This ring is the standing half of a robot joint reducer. Heights are in mm from the output face, angles from +x.

- Two main bearing outer rings, 440 × 27, press in at 27 to 54 and 97 to 124.
- Between them 58 loose pins, 9.99 × 42.8, turn on a 407 circle, the first at 0°. Discs sweep to radius 203.5.
- A 450 × 15 lip seal sits at 2.5 to 17.5. The turntable passes at height 0.
- Robot base: 520 H7 recess, 20 deep, face at 119, open inside 470. M12 screws on a 495 circle at 0, 15, 22.5 and 30°, repeated every 45°.

Momentary torque is 24,500 N m, tilting moment 34,300 N m, thrust 39,100 N. It runs in grease at 0 to 40 °C. A hoist lifts the 160 kg unit, input side up. We need 400 a year.

Two bearing seats, 58 grooves and a mounting face must agree, so they belong in one ring. Ductile iron, sand cast, gives it near its shape at 400 a year. Seats and bolt face are then ground in one holding, and the grooves form-ground from the seats.

The pin land is 43 mm wide and 408 mm in bore. Its sides are the bearings' shoulders, and the bearing rings close the grooves' ends. The grooves are 10 mm wide, with a lead-in at the top.

The 520 mm flange is 60 mm deep and stands behind most of the pin length. Each M12 screw passes on 24,500 / (32 × 0.2475) = 3.1 kN by friction. Below the flange, a 466 mm barrel leaves 13 mm round the bearing seat. A 5 mm land above the bolt face gives the upper bearing its full seat. Two M10 threads between the bolt holes take lifting eyes.

CAD program (CadQuery, mm):

```python
"""Pin housing."""

import math
import cadquery as cq

LEAD = 1  # lead-in chamfer of the large seats, and of edges that a hand meets
BREAK = 0.5  # lead-in chamfer of small bores and pieces
EDGE = 0.3  # chamfer that only takes the sharpness off an edge
PINS = 58
PIN_R = 203.5  # the lobes' tips stay inside the main bearings' outer rings, which keep the pins in
PIN_D = 10  # the groove's size
MAIN_OD = 440
MAIN_INNER_W = 36
MAIN_OUTER_W = 27
MAIN_SEAT_D = MAIN_OD - 0.04  # N7
RIM_H = 18  # the carrier's rim, under the lower main bearing
ROOM_H = 43  # the room of the two discs
ROOM_Z0 = RIM_H + MAIN_INNER_W
ROOM_Z1 = ROOM_Z0 + ROOM_H
HOUSING_D = 520  # pilot, h7
HOUSING_Z0 = 2
HOUSING_Z1 = ROOM_Z1 + MAIN_OUTER_W
LAND_H = 5  # the barrel stands above the bolt face
FACE_Z = HOUSING_Z1 - LAND_H
BOLT_FLANGE_H = 60
PILOT_H = 19
PILOT_RELIEF = 0.5  # the wall under the pilot
BARREL_D = 466
BARREL_TAPER = (3.5, 30)  # at its lower end: on the radius, degrees from the axis
PIN_LAND_D = 2 * PIN_R + 1
BOLT_PCD = 495
BOLT_HOLE = 13.5  # for M12
BOLT_GROUPS = 8
BOLT_ANGLES = (0, 15, 22.5, 30)  # a single hole, then a group of three
EYE_ANGLE = 52.5  # two tapped holes for lifting eyes DIN 580 M10, whose collars clear the land
EYE_THREAD = (10, 1.5, 20, 26)  # diameter, pitch, depth of thread, depth of drill
SEAL_OD, SEAL_W = 450, 15  # seat H8
SEAL_LEAD = (1, 20)  # of the seat, ISO 6194-1: on the radius, degrees from the axis
SEAL_Z = HOUSING_Z0 + 0.5
SEAL_STOP_Z = SEAL_Z + SEAL_W


def polar(radius, angle):
    return radius * math.cos(math.radians(angle)), radius * math.sin(math.radians(angle))


def lead_length(size, angle):
    """How far a taper of this size on the radius, at this angle from the axis, runs along it."""
    return size / math.tan(math.radians(angle))


def pattern(radius, count, start=0, within=(0,)):
    """Places on a circle: count groups from the angle start, each with the angles within."""
    return [polar(radius, start + 360 * k / count + a) for k in range(count) for a in within]


PIN_AT = pattern(PIN_R, PINS)
BOLT_AT = pattern(BOLT_PCD / 2, BOLT_GROUPS, 0, BOLT_ANGLES)
EYE_AT = pattern(BOLT_PCD / 2, 2, EYE_ANGLE)


def half_section(*corners):
    """A half section for revolving about z, from corners (diameter, z) or (diameter, z, chamfer)."""
    points = []
    for i, (d, z, *size) in enumerate(corners):
        if size:
            for end_d, end_z, *_ in (corners[i - 1], corners[(i + 1) % len(corners)]):
                dx, dz = (end_d - d) / 2, end_z - z
                t = size[0] / math.hypot(dx, dz)
                points.append((d / 2 + t * dx, z + t * dz))
        else:
            points.append((d / 2, z))
    return cq.Workplane("XZ").polyline(points).close()


def blind_hole(d, depth, core, core_depth, mouth):
    """The room of a chamfered blind hole below z = 0: d wide to depth, core wide to core_depth, then the drill's 140 degree point."""
    steps = [(d, -depth), (core, -depth)] if core != d else []
    point = core / 2 * math.tan(math.radians(20))
    return half_section(
        (0, 0), (d + 2 * mouth, 0), (d, -mouth), *steps, (core, -core_depth), (0, -core_depth - point)
    ).revolve(360, (0, 0, 0), (0, 1, 0))


def tapped_hole(d, pitch, depth, drill_depth):
    return blind_hole(d, depth, round(d - pitch, 1), drill_depth, BREAK)


def through_hole(d, height, mouth):
    """The room of a hole from z = 0 to height, chamfered at both ends."""
    return half_section(
        (0, 0), (d + 2 * mouth, 0), (d, mouth), (d, height - mouth), (d + 2 * mouth, height), (0, height)
    ).revolve(360, (0, 0, 0), (0, 1, 0))


# The casting is stress-relieved. Seats, shoulders, pilots and bolt face are ground in one holding, and the pin grooves are
# form-ground from the seats at a gear-grinding works
wall, under = HOUSING_D - 2 * PILOT_RELIEF, FACE_Z - BOLT_FLANGE_H
housing = half_section(
    (MAIN_SEAT_D, SEAL_STOP_Z, LEAD), (SEAL_OD, SEAL_STOP_Z), (SEAL_OD, HOUSING_Z0 + lead_length(*SEAL_LEAD)),
    (SEAL_OD + 2 * SEAL_LEAD[0], HOUSING_Z0), (BARREL_D - 2 * BARREL_TAPER[0], HOUSING_Z0),
    (BARREL_D, HOUSING_Z0 + lead_length(*BARREL_TAPER)), (BARREL_D, under), (wall, under, LEAD),
    (wall, FACE_Z - PILOT_H), (HOUSING_D, FACE_Z - PILOT_H, EDGE), (HOUSING_D, FACE_Z, 2 * LEAD), (BARREL_D, FACE_Z),
    (BARREL_D, HOUSING_Z1, LEAD), (MAIN_SEAT_D, HOUSING_Z1, LEAD), (MAIN_SEAT_D, ROOM_Z1), (PIN_LAND_D, ROOM_Z1, BREAK),
    (PIN_LAND_D, ROOM_Z0), (MAIN_SEAT_D, ROOM_Z0),
).revolve(360, (0, 0, 0), (0, 1, 0))

# grooves, with a lead-in for the pins
housing = (
    housing.copyWorkplane(cq.Workplane("XY", origin=(0, 0, ROOM_Z1)))
    .pushPoints(PIN_AT)
    .cskHole(PIN_D, PIN_D + 2 * LEAD, 90, ROOM_H)
)

bolt_hole = through_hole(BOLT_HOLE, BOLT_FLANGE_H, BREAK).val()
housing = housing.cut(
    cq.Workplane("XY", origin=(0, 0, under)).pushPoints(BOLT_AT).eachpoint(lambda loc: bolt_hole.moved(loc))
)

eye_hole = tapped_hole(*EYE_THREAD).val()
housing = housing.cut(
    cq.Workplane("XY", origin=(0, 0, FACE_Z)).pushPoints(EYE_AT).eachpoint(lambda loc: eye_hole.moved(loc))
)

result = housing
```
